- Closes the motor end of a vacuum pump and carries the tail bearing of its shaft.
- Datum: the housing's flat rear face and the shaft axis.
- The housing has a 124 mm bore here, and M6 tapped holes at (0, 82), (−84, −62) and (84, −62) mm.
- Bearing 6302 (15 × 42 × 13 mm) lies from 1 to 14 mm inside the face. A shaft nut turns from 15 mm inwards.
- Radial load on the bearing: up to 1,000 N, turning with the shaft at 1,800 rpm.
- For service, a 4 mm hexagon key must reach the shaft's end from outside; otherwise the opening is shut.
- The housing's cooling fins lie 17.6 mm apart and reach 113 mm to each side at the joint.
- Room air, metal up to 80 °C. 4,000 a year.

The cover must centre a bearing, shut the motor room and shed some heat. At 4,000 a year, pressure die casting in aluminium A380 gives the ribs for nothing; apart from the holes, only spigot and bearing seat are cut, in one set-up, so that they share an axis.

The floor is 4 mm thick. Seven ribs, 3 mm wide at their edges, continue the housing's fins and bring the depth to 13 mm. The cast walls have 3 degrees of draft.

A ring spigot of 123.9 mm enters the 124 mm bore. The bearing seat is 41.955 mm, 0.045 mm tight when cold; 1,000 N on 42 × 13 mm is only 1.8 N/mm². At 80 °C the aluminium outgrows the ring by about 0.025 mm, so the seat is then still 0.02 mm tight. A seat only 0.02 mm tight when cold would be 0.005 mm loose, and the ring would creep in it, as the load turns with the shaft. The cover is warmed to 120 °C to take the bearing. Whoever orders the bearing is asked for C3 clearance, as the tight seat squeezes it when cold. Creep must still be watched. A 34 mm recess keeps the inner ring off the floor.

An M8 threaded hole on the axis admits the key, and a plug closes it. Its boss, 16 mm across at the outer end, gives the thread length.

CAD program (FreeCAD, mm):

```python
"""End cover. z = 0 bears on the housing."""

from math import hypot, radians, sin, sqrt, tan

import FreeCAD as App
import Part
from FreeCAD import Vector

FORGE_DRAFT = 3
FLANGE_D = 234
LEAD_IN = 1
TAIL = (15, 42, 13)
TAIL_X = -269
REAR_X = -283
PLUG_M = 8
SEAT_TIGHT = 0.045  # when cold; at 80 C the aluminium outgrows the bearing by 0.025
STATOR_D = 124
FIN_PITCH = 17.6
COVER_SCREWS, COVER_T, COVER_WALL, SPIGOT_D = [(0, 82), (-84, -62), (84, -62)], 13, 4, STATOR_D - 0.1


def rod(d, z0, z1, at=(0, 0)):
    return Part.makeCylinder(d / 2, abs(z1 - z0), Vector(*at, min(z0, z1)))


def post(d, z0, z1, at=(0, 0), draft=FORGE_DRAFT):
    """A drafted round, d across at its free end z1."""
    h = abs(z1 - z0)
    return Part.makeCone(d / 2 + h * tan(radians(draft)), d / 2, h, Vector(*at, z0), Vector(0, 0, z1 - z0))


def lead_in(d, z, way):
    """The chamfer of a bore that starts at z and runs that way."""
    return post(d, z, z + way * LEAD_IN, draft=45)


def line_round(a, b, c, r):
    """Centre, start and end of the round at b, between the lines to a and c."""
    u, v = (a - b).normalize(), (c - b).normalize()
    half = u.getAngle(v) / 2
    t = r / tan(half)
    return b + (u + v).normalize() * (r / sin(half)), b + u * t, b + v * t


def rim_round(a, b, r, rim):
    """Centre, end on the line and end on the rim of the round at b, between the line to a and the rim."""
    u = (a - b).normalize()
    n = Vector(-u.y, u.x, 0)
    if n.dot(rim.Center - b) < 0:
        n = n * -1
    w = b + n * r - rim.Center
    t = -w.dot(u) - sqrt(w.dot(u) ** 2 - w.dot(w) + (rim.Radius - r) ** 2)
    centre = b + n * r + u * t
    return centre, centre - n * r, rim.Center + (centre - rim.Center).normalize() * rim.Radius


def cover_outline(z, inset=0):
    """The outline at height z, moved inwards by inset."""
    p = [Vector(x, y, 0) for x, y in
         [(0, 96), (17, 94), (17, 74), (84, 72), (106, -42), (95, -48), (95, -73), (0, -75)]]
    rim = Part.Circle(p[3], Vector(114, 0, 0), p[4])
    c3, line3, rim3 = rim_round(p[2], p[3], 5, rim)
    c4, line4, rim4 = rim_round(p[5], p[4], 5, rim)
    # each round with its radius and its growth: inner corners grow, outer ones shrink
    rounds = [
        (line_round(p[0], p[1], p[2], 11), 11, -inset),
        (line_round(p[1], p[2], p[3], 5), 5, inset),
        ((c3, line3, rim3), 5, -inset),
        ((c4, rim4, line4), 5, -inset),
        (line_round(p[4], p[5], p[6], 5), 5, inset),
        (line_round(p[5], p[6], p[7], 11), 11, -inset),
    ]
    # two points make a line, three an arc
    pieces = []
    last = Vector(0, 96 - inset * hypot(17, 2) / 17, 0)
    for i, ((centre, start, end), r, growth) in enumerate(rounds):
        r += growth
        u, v = (start - centre).normalize(), (end - centre).normalize()
        start, middle, end = centre + u * r, centre + (u + v).normalize() * r, centre + v * r
        if i == 3:
            pieces.append([last, rim.Center + Vector(rim.Radius - inset, 0, 0), start])
        else:
            pieces.append([last, start])
        pieces.append([start, middle, end])
        last = end
    pieces.append([last, Vector(0, -75 + inset * hypot(95, 2) / 95, 0)])
    pieces += [[Vector(-q.x, q.y, 0) for q in reversed(piece)] for piece in reversed(pieces)]
    edges = [(Part.Arc(*q) if len(q) == 3 else Part.LineSegment(*q)).toShape() for q in pieces]
    return Part.Wire(edges).translated(Vector(0, 0, z))


slope = tan(radians(3))
cover = Part.makeLoft([cover_outline(0), cover_outline(-COVER_T, COVER_T * slope)], True, True)
cover = cover.makeFillet(1.5, [e for e in cover.Edges if e.CenterOfMass.z < -COVER_T + 0.01])

# pockets between the fins
growth = (COVER_T - COVER_WALL) * slope
pocket = Part.makeLoft([cover_outline(-COVER_T, 3.8), cover_outline(-COVER_WALL, 3.8 + growth)], True, True)
fins = []
for i in range(-3, 4):
    x, y = -FLANGE_D / 2, i * FIN_PITCH
    section = Part.makePolygon([
        Vector(x, y - 1.5, -COVER_T),
        Vector(x, y + 1.5, -COVER_T),
        Vector(x, y + 1.5 + growth, -COVER_WALL),
        Vector(x, y - 1.5 - growth, -COVER_WALL),
        Vector(x, y - 1.5, -COVER_T),
    ])
    fins.append(Part.Face(section).extrude(Vector(FLANGE_D, 0, 0)))
cover = cover.cut(pocket.cut(fins))

spigot = rod(SPIGOT_D, 0, 4).cut(post(STATOR_D - 8, 4, 0))
cover = cover.fuse([spigot, post(TAIL[1] + 9, 0, TAIL_X - REAR_X), post(2 * PLUG_M, -COVER_WALL, -COVER_T)]).removeSplitter()
cover = cover.cut([rod(PLUG_M, -COVER_T, 1), lead_in(TAIL[1] - SEAT_TIGHT, TAIL_X - REAR_X, -1)])  # a plugged hole for a key to the shaft
cover = cover.cut([rod(TAIL[1] - SEAT_TIGHT, 1, 20), post(34, 1, 0.5)] + [rod(6.6, -6, 0, at) for at in COVER_SCREWS])

result = cover.removeSplitter()
Part.show(result)
```
